- Shows an expedition's round emblem on the right side of a survey rover; at least 350 mm across.
- Mounts on the flush outer faces of two upright slotted posts, 40 mm wide, with centre lines 96 mm apart. M8 screws can sit at any height in the slots.
- The emblem's centre lies 50 mm behind the front post's centre line and 46 mm ahead of the rear one's.
- A bracket in the same plane comes to 225 mm from that centre.
- Wind, driven snow, -40 °C; must not flutter.
- Two a year.

I make the disc 390 mm across: larger than the 350 mm asked for, and 30 mm short of the bracket.

The posts hold only a band down the middle, so about 125 mm of sheet is not held down on either side. I use 3 mm 5052-H32 to keep those edges from fluttering. The disc is cut by laser and powder coated as the ground for the emblem.

Four 9 mm holes lie over the post slots, 50 mm ahead of the centre and 46 mm behind it, and 172 mm above and below. That places the screws near the rim, where they hold the disc flat and leave the middle free for the emblem. At least 11 mm of metal remains outside each hole.

CAD program (CadQuery, mm):

```python
"""Emblem disc."""

import cadquery as cq


def grid(xs, ys):
    return [(x, y) for x in xs for y in ys]


def about(half, centre=0):
    return centre - half, centre + half


CLEAR = {3: 3.4, 4: 4.5, 5: 5.5, 6: 6.6, 8: 9, 10: 11, 12: 13.5}
PROFILE = 40
HALF = PROFILE / 2
RAIL_ENDS = {"front": (-35, 850), "rear": (-1188, 12)}
TRUSS_X = {"front": 88, "rear": RAIL_ENDS["rear"][1] - HALF}
EMBLEM, EMBLEM_D, EMBLEM_T, EMBLEM_SCREW_Z = (38, 560), 390, 3, 172


emblem = (
    cq.Workplane("XY")
    .circle(EMBLEM_D / 2)
    .pushPoints(grid([x - EMBLEM[0] for x in TRUSS_X.values()], about(EMBLEM_SCREW_Z)))
    .circle(CLEAR[8] / 2)
    .extrude(EMBLEM_T)
)

result = emblem
```
